This part hangs a prosthetic arm from its desk stand and swivels by hand. Datum: centre of its flat top, z up, x forward.

- On top lies a friction washer, 49 mm across. The adapter above it has a 12.06 mm bore.
- An M12 x 1 nut at z = 8.5 to 16.1 pulls with 870 N. A washer at z = 5.5 to 7.4 needs two flats 10 mm apart.
- A 4 mm stop pin stands up at x = -27.5.
- An electrode socket, M7 x 0.5 and 6 mm long, seats at z = 28.8, inside an 11 mm hole. Its 1.6 mm lead leaves below, 115° round from x.
- Two 4 mm side plates, x = -9.6 to 9.8, have inner faces 62 mm apart. One brings 32 Nm about y.
- Ahead of x = 16, stay above a line rising 15° from z = -5.5.

Indoors; 30 a year.

Plate and stud are one piece, turned from 7075 bar, so no joint between them can work loose. The stud is bored 6.5 mm for the lead. At the thread's root and flats about 56 mm² remains, so 870 N strains it with only 16 MPa. At 32 Nm the plate tips on the washer's edge and the pull rises to 32 Nm / 24.5 mm = 1,310 N, or 23 MPa before bending. Above the thread it narrows to a 9.8 mm neck for the socket.

The plate is 65 mm across and 5.3 mm thick, cut flat at 62 mm for the side plates. Each side takes two M3 screws and two 3 mm dowels, 14 mm apart. The dowels carry the torque: 32 Nm / 14 mm = 2,290 N each, or 323 MPa in shear, which hardened pins bear. Their holes are reamed to size through this plate and the side plate together, at assembly, so that both pins fit without play. Only 1.15 mm of aluminium lies above and below each dowel, so I want that joint load-tested.

Milling adds the flats, a 2 mm deep groove for the lead, and a 15° bevel in front that lets the forearm pass.

The model, in CadQuery:

```python
"""Yoke plate."""

import math
import cadquery as cq

BRACKET_T = 14
ADAPTER_H = 15
ADAPTER_FLOOR = 3.5
STOP_PIN_R = 27.5
STOP_PIN_D = 4
WASHER_T = 1
THRUST_T = 1
YOKE_D, YOKE_T, YOKE_HALF, YOKE_BEVEL, YOKE_BEVEL_X = 65, 5.3, 31, 15, 16
STUD_D = 12
STUD_BORE = 6.5
STUD_H = 18
STUD_FLATS = 10
SOCKET_D = 7
SOCKET_L = 6
SOCKET_FLANGE = 1.2
FLATS_FROM = WASHER_T + ADAPTER_FLOOR + THRUST_T / 2
NECK_D, NECK_H = 9.8, WASHER_T + ADAPTER_H + BRACKET_T - SOCKET_FLANGE  # the stud's neck carries the electrode socket, whose flange ends flush with the stand's top, at z = 30
YOKE_SCREW_X = (-3, 3)
YOKE_DOWEL_X = (-7, 7)
LEAD_ANGLE = 115  # of the electrode lead's groove under the yoke plate
PITCH = {2: 0.4, 2.5: 0.45, 3: 0.5, 4: 0.7, 5: 0.8, 6: 1}
LEAD_IN = 0.3
PRESS = 0.02


def side_holes(xs, d, depth):
    """Blind holes into both flat sides of the plate, at mid-thickness."""
    holes = (
        cq.Workplane("XZ", origin=(0, YOKE_HALF, -YOKE_T / 2))
        .pushPoints([(x, 0) for x in xs])
        .circle(d / 2)
        .extrude(depth)
    )
    return holes.mirror("XZ", union=True)


def make_yoke_plate():
    r, stud, neck, bore = YOKE_D / 2, STUD_D / 2, NECK_D / 2, STUD_BORE / 2
    part = (
        cq.Workplane("XZ")
        .polyline([
            (bore, -YOKE_T), (r, -YOKE_T), (r, 0), (stud, 0),
            (stud, STUD_H - 0.6), (stud - 0.6, STUD_H), (neck, STUD_H),
            (neck, NECK_H - LEAD_IN), (neck - LEAD_IN, NECK_H), (bore, NECK_H),
        ])
        .close()
        .revolve(360, (0, 0), (0, 1))
    )
    socket = cq.Workplane("XY", origin=(0, 0, NECK_H)).circle(SOCKET_D / 2).extrude(-(SOCKET_L + 1))
    bevel = (
        cq.Workplane("XZ")
        .polyline([
            (YOKE_BEVEL_X, -YOKE_T),
            (YOKE_BEVEL_X + 20, -YOKE_T),
            (YOKE_BEVEL_X + 20, -YOKE_T + 20 * math.tan(math.radians(YOKE_BEVEL))),
        ])
        .close()
        .extrude(r, both=True)
    )
    groove = (
        cq.Workplane("XY")
        .box(r + 1, 3.4, 2, centered=(False, True, False))
        .translate((0, 0, -YOKE_T))
        .rotate((0, 0, 0), (0, 0, 1), LEAD_ANGLE)
    )
    stop_pin = cq.Workplane("XY").center(-STOP_PIN_R, 0).circle((STOP_PIN_D - PRESS) / 2).extrude(-YOKE_T)
    part = part.cut(socket).cut(bevel).cut(groove).cut(stop_pin)

    plate_flats = (
        cq.Workplane("XY", origin=(0, 0, -YOKE_T))
        .rarray(1, YOKE_D + YOKE_HALF, 1, 2)
        .rect(YOKE_D, YOKE_D - YOKE_HALF)
        .extrude(YOKE_T)
    )
    stud_flats = (
        cq.Workplane("XY", origin=(0, 0, FLATS_FROM))
        .rarray(1, STUD_D + STUD_FLATS / 2, 1, 2)
        .rect(STUD_D, STUD_D - STUD_FLATS / 2)
        .extrude(STUD_H - FLATS_FROM)
    )
    part = part.cut(plate_flats).cut(stud_flats)

    # a blind thread, and its core hole three pitches deeper
    part = part.cut(side_holes(YOKE_SCREW_X, 3, 7))
    part = part.cut(side_holes(YOKE_SCREW_X, 3 - PITCH[3], 7 + 3 * PITCH[3]))
    return part.cut(side_holes(YOKE_DOWEL_X, 3 - PRESS, 7))


result = make_yoke_plate()
```
